Inside a sealed strain wave drive, eight M3 screws press the gear's thin steel cup onto the output shaft. The torque, up to 92 N·m, passes by friction alone, through a diamond-coated shim between cup and shaft that trebles the grip of bare steel (about 50 N·m), so the pressure on the cup has to be even. Design what goes under the screw heads.

- Cup boss: flat, 32 outside, 16 bore.
- Screws: on a 24 circle, evenly spaced, heads 5.5 across, about 3.5 kN each.
- A bearing 13 across sits in the shaft's end and must stay open to the motor shaft.
- Free height above the boss, heads included: 16 mm.
- Dry, greased space.
- Three drives a machine, 15 a year.

Bare M3 heads would each press on about 15 mm² of the cup, some 240 MPa in eight spots. One ring under all of them spreads the same 28 kN over about 470 mm², or 60 MPa.

It is 31 outside and 16.4 inside, just within the boss, so it covers nearly the whole face without overhanging the flexing part of the cup. The bore leaves the 13 mm bearing open. The 3.4 holes keep 1.8 mm of metal outside and 2.1 inside, and the heads sit fully on the ring.

Two millimetres of 316 sheet is stiff enough to bridge between screws 9 mm apart. A flat ring with plain holes is a pure laser part, tumbled afterwards so that no burr holds it off the cup.

CAD program (CadQuery, mm):

```python
"""Clamp ring."""

import cadquery as cq

CLEAR = {3: 3.4, 4: 4.5, 5: 5.5, 6: 6.6, 8: 9, 10: 11}
GEAR_20 = dict(screw=3, boss=32, bore=16, boss_pcd=24, clamp=2)  # strain wave set
CUP_SCREWS = 8
gear = GEAR_20
thick = GEAR_20["clamp"]

result = (
    cq.Workplane("XY")
    .circle(gear["boss"] / 2 - 0.5)
    .circle(gear["bore"] / 2 + 0.2)
    .polarArray(gear["boss_pcd"] / 2, 0, 360, CUP_SCREWS)
    .circle(CLEAR[gear["screw"]] / 2)
    .extrude(thick)
)
```
